We need the lid over the front of a firefighting robot's hull, 60 a year. It comes off for every battery or electronics job and must seal against hose spray.

Datum: the crease where the lid's top face meets the deck's, on the centreline. The lid falls away from the deck by 10°; the deck plate is 4 mm thick and ends at the crease. The hull is 450 mm wide outside, and its nose is 425 mm ahead.

Six M6 threads in the hull's rails lie at 205 mm to either side, 42, 192 and 342 mm ahead. A foam seal runs under the edge. A lamp stands on two brackets with M6 holes at 77 mm to either side, 380 and 400 mm ahead. Its cable gland, M12 x 1.5, sits 40 mm to the robot's right, 262 mm ahead.

Crews put up to 1,000 N of kit on it, spread out. It may sag 3 mm.

The lid has to stay flat enough to seal under 1,000 N, so stiffness sets the thickness. Taken as a plate resting on screw rows 410 mm apart, 4 mm steel sags 1.9 mm at 45 MPa; 3 mm steel would sag 4.5 mm. S235 is ample at that stress.

A flat plate needs only laser cutting: 450 x 423.5 mm, corners rounded 3 mm, about 6 kg, which one person lifts off. Its rear edge stops 1.5 mm short of the crease. With 10° between the plates their lower corners lean towards each other by 0.7 mm, so a lid cut right to the crease would foul the deck.

The six rail holes and four lamp holes are 6.6 mm, clearance for M6. The foam doesn't close them, and spray would run down the screws into the hull. So all ten screws, the lamp brackets' feet and the gland's shoulder are set in sealant, the six rail screws afresh each time the lid goes back on. The lid's foam doesn't join the deck's at the hull's sides, so both ends of the seam between lid and deck get sealant too, also afresh each time. The gland's hole is tapped M12 x 1.5 in the plate, so the gland needs no nut inside. Powder coat keeps the rust off, with the thread masked.

The model, in CadQuery:

```python
"""Front cover."""

import cadquery as cq

CLEAR = {3: 3.4, 4: 4.5, 5: 5.5, 6: 6.6, 8: 9, 10: 11, 12: 13.5}  # ISO 273, medium


def corners_of(half_x, half_y, about=(0, 0)):
    return [(about[0] + i * half_x, about[1] + j * half_y) for i in (1, -1) for j in (1, -1)]


HULL_HALF, WALL, COVER_T = 225, 5, 4  # half the hull's width, then two plate thicknesses
INSIDE = HULL_HALF - WALL
FRONT_LENGTH = 425
RAIL = 30
RAIL_X = INSIDE - RAIL / 2
RAILS = {"Front rail": (-192, 374, (-150, 0, 150)), "Deck rail": (112, 260, (-115, 115)), "Rear rail": (84, 116, (-50, 50))}  # middle, length, screws
LAMP_AT = 390
LAMP_HALF = 96
LAMP_FOOT = 22
LAMP_GLAND = (-40, -262)
LAMP_BRACKET_T = 3
LAMP_SCREWS = corners_of(LAMP_HALF + LAMP_BRACKET_T - LAMP_FOOT, 10, (0, -LAMP_AT))


def rail_screws(rail):
    middle, _, screws = RAILS[rail]
    return [(side * RAIL_X, middle + s) for side in (1, -1) for s in screws]


def cover_plate(low, high, inset=0, radius=3):
    return (
        cq.Workplane("XY")
        .center(0, (low + high) / 2)
        .rect(2 * (HULL_HALF - inset), high - low)
        .extrude(-COVER_T)
        .edges("|Z")
        .fillet(radius)
    )


result = (
    cover_plate(-FRONT_LENGTH, -1.5)
    .faces(">Z")
    .workplane(origin=(0, 0, 0))
    .pushPoints(rail_screws("Front rail") + LAMP_SCREWS)
    .hole(CLEAR[6])
    .faces(">Z")
    .workplane(origin=(0, 0, 0))
    .pushPoints([LAMP_GLAND])
    .hole(12)
)
```
